Please design the moving tray's structural pan for a 1U console drawer, 3,000 a year. x is from the centre, y from the front of the rack ears, z from the unit's underside.

- Slides: inner faces at x ±206, tops at z 39; M4 threads at y 55, 205, 345, z 21.75.
- A 1.2 mm plastic deck covers it, outer top edges at z 43.5, x ±211.5, front at y 28.
- Keyboard and touchpad boards, undersides at z 5, held from below by 2.9 tapping screws with heads 2.4 high: x 0, ±81.7, ±163.4 at y 172.1 and 228.5; x −94.8, −21.8 at y 72.6 and 127. The keyboard's plastic frame shrinks and grows.
- Fifteen M3 deck standoffs: x −185, −110, −6, 90, 185; y 55, 132, 315. Their screws and the hinges' are undercut countersunk ones, heads 4.9 wide and 0.7 high.
- Hinge leaves inside the side walls: M3 at (y 364, z 9.5), (406, 9.5), (396, 33.5); 4 N m each.
- USB socket through the front at x 136.5, 14.5 wide, z 7.4 to 14.4; its board stands on two M3 standoffs pressed into the floor at x 121.5 and 151.5, y 40.
- Cable-arm pivot at x 170, y 427, nut seat at z 16.5; its harness enters above it, between z 24 and 36.
- Earth lead from the mains inlet: weld stud tapped M3, 8 high, on the floor at x 150, y 340.

Hands lean with 100 N. Nothing may hang below z 0.

Deck, keyboard and lid all hang on this piece, so I make it a folded box of 1.2 mm DC01 steel: turret-punched, bent and powder coated.

The side walls stand directly against the slides at x ±206. Their top edges turn outward at z 42.3, over the slides, and carry the deck's edges. The rear wall rises to z 43.5 and folds forward for stiffness.

The floor's underside is at z 0.8, too low for screw heads beneath a flat sheet. Fourteen dimples, 3 mm high, solve two things: they lift the boards to z 5 and take the tapping screws' heads inside, 0.6 mm above the underside. The two keyboard holes on the centre line are 3.5 mm and place the frame; the others are 4 mm, so it can shrink and grow. Deck and hinge screws are countersunk. The earth stud, not drawn in the model, is welded on before coating and its end masked, since the powder insulates.

The harness window in the rear wall is 28 wide, and the cable arm's lug is bent out of the same sheet, which saves a bracket.

The model, in CadQuery:

```python
"""Pan."""

import cadquery as cq

HEIGHT = 43.5
MID = HEIGHT / 2
THIN = 1
MEDIUM = 1.2
THICK = 1.5
RAIL_PLAY = 0.5
SIDE_Z = MID - THICK - RAIL_PLAY
SLIDE_X = (206, 215.5)
INNER_SCREWS = (55, 205, 345)
BOX_FLOOR = MID - SIDE_Z - THIN
PCB = 1.6
ARM_X = 170
ARM_TRAY_Y = 427
LINK_W = 18
LINK_RISE = 3.5
ARM_POST = 20
LINK_Z = BOX_FLOOR + THIN + ARM_POST - LINK_RISE
TRAY_REAR = 415
TRAY_X = 211.5
PAN_FRONT = 31
PAN_Z = 0.8
STRIP_FRONT = 403
FLOOR = PAN_Z + MEDIUM
DIMPLE_D, DIMPLE_H = 9, 3
BOARD_Z = FLOOR + DIMPLE_H
DECK_Z = 19.2
SKIN = 1.2
PLATE_POSTS = [(x, y) for x in (-185, -110, -6, 90, 185) for y in (55, 132, 315)]
USB_X = 136.5
USB_Z = PAN_Z + 5
USB_SLOT_H = 7
HARNESS_WINDOW = LINK_W + 10
HARNESS_TOP = 38.5
USB_HOLES = [(USB_X + x, 40) for x in (-15, 15)]
U = 18.8
KEYS_Y = 153.3
KEY_SCREWS = [(81.7 * i, KEYS_Y + j * U) for i in range(-2, 3) for j in (1, 4)]
TOUCH = (-58.3, 100)
CLICK_Y = -27.4
TOUCH_BOSSES = [(x, y) for y in (CLICK_Y, 27) for x in (-36.5, 36.5)]
HINGE_Z = 33.5
LEAF_SCREWS = ((364, 9.5), (406, 9.5), (396, HINGE_Z))


def about(middle, size):
    return middle - size / 2, middle + size / 2


def block(x, y, z):
    return (
        cq.Workplane("XY")
        .box(x[1] - x[0], y[1] - y[0], z[1] - z[0], centered=False)
        .translate((x[0], y[0], z[0]))
    )


def rounds(points, z, d, length):
    return cq.Workplane("XY", origin=(0, 0, z)).pushPoints(points).circle(d / 2).extrude(length)


def fold(axis, span, path, t):
    """Sheet bent along a path square to the axis; the metal lies to the left of the path."""
    points = [cq.Vector(*p) for p in path]
    ways = [(b - a).normalized() for a, b in zip(points, points[1:])]
    lefts = [cq.Vector(-w.y, w.x) for w in ways]
    far = [p + (a + b) * (t / (1 + a.dot(b))) for p, a, b in zip(points, lefts[:1] + lefts, lefts + lefts[-1:])]
    section = cq.Sketch().polygon([*points, *far[::-1], points[0]])
    for i in range(1, len(points) - 1):
        corners = (far[i], points[i]) if ways[i - 1].cross(ways[i]).z > 0 else (points[i], far[i])
        for corner, radius in zip(corners, (t, 2 * t)):
            nearest = cq.selectors.NearestToPointSelector(corner.toTuple())
            section = section.vertices(nearest).fillet(radius).reset()
    if axis == "x":
        plane = cq.Workplane("YZ", origin=(min(span), 0, 0))
    else:
        plane = cq.Workplane("XZ", origin=(0, max(span), 0))
    return plane.placeSketch(section).extrude(abs(span[1] - span[0]))


def countersinks(body, plane, points, t):
    return body.copyWorkplane(cq.Workplane(plane)).pushPoints(points).cskHole(3.5, 4.9, 90, depth=t)


def dimples(z):
    cone = cq.Solid.makeCone(DIMPLE_D / 2 + DIMPLE_H, DIMPLE_D / 2, DIMPLE_H)
    return (
        cq.Workplane("XY", origin=(0, 0, z))
        .pushPoints(KEY_SCREWS + touch_screws())
        .eachpoint(lambda loc: cone.moved(loc), True)
    )


def touch_screws():
    return [(TOUCH[0] + x, TOUCH[1] + y) for x, y in TOUCH_BOSSES]


def key_hole(x, tight):
    """The middle screws place the key frame; the others leave it room to shrink and to grow."""
    return 4 if x else tight


x, top, t = SLIDE_X[0], HEIGHT - SKIN, MEDIUM
half = [(x, PAN_Z), (x, top - t), (TRAY_X - 0.5, top - t)]
pan = fold("y", (PAN_FRONT + 2 * t, TRAY_REAR - 2 * t), [(-a, b) for a, b in half[::-1]] + half, t)
pan = pan.union(
    fold(
        "x",
        (3 - x, x - 3),
        [(PAN_FRONT, DECK_Z - SKIN), (PAN_FRONT, PAN_Z), (TRAY_REAR, PAN_Z), (TRAY_REAR, HEIGHT), (STRIP_FRONT, HEIGHT)],
        t,
    )
)
pan = pan.cut(block(about(USB_X, 17), (PAN_FRONT, PAN_FRONT + t), (USB_Z + 1, USB_Z + PCB + USB_SLOT_H + 0.6)))

# Harness window, with the cable arm's lug bent out of it
lug = LINK_Z - 2
pan = pan.cut(block(about(ARM_X, HARNESS_WINDOW), (TRAY_REAR - t, TRAY_REAR), (lug - 2 * t - 1.2, HARNESS_TOP)))
pan = pan.union(
    fold("x", about(ARM_X, LINK_W), [(ARM_TRAY_Y + 8, lug), (TRAY_REAR - t, lug), (TRAY_REAR - t, FLOOR + 2 * t)], t)
)
pan = pan.cut(rounds([(ARM_X, ARM_TRAY_Y)], lug - t, 5.4, t))

pan = pan.union(dimples(FLOOR)).cut(dimples(PAN_Z))
pan = pan.cut(rounds(touch_screws(), PAN_Z, 3.5, BOARD_Z))
for p in KEY_SCREWS:
    pan = pan.cut(rounds([p], PAN_Z, key_hole(p[0], 3.5), BOARD_Z))

underside = cq.Plane(origin=(0, 0, PAN_Z), xDir=(1, 0, 0), normal=(0, 0, -1))
pan = countersinks(pan, underside, [(a, -b) for a, b in PLATE_POSTS], t)
for s in (-1, 1):
    side = cq.Plane(origin=(s * x, 0, 0), xDir=(0, 1, 0), normal=(s, 0, 0))
    pan = countersinks(pan, side, [(a, s * b) for a, b in LEAF_SCREWS], t)
pan = pan.cut(rounds(USB_HOLES, PAN_Z, 4.2, t))
pan = pan.cut(
    cq.Workplane("YZ", origin=(-x, 0, 0))
    .pushPoints([(y, MID) for y in INNER_SCREWS])
    .circle(4.5 / 2)
    .extrude(2 * x)
)

result = pan
```
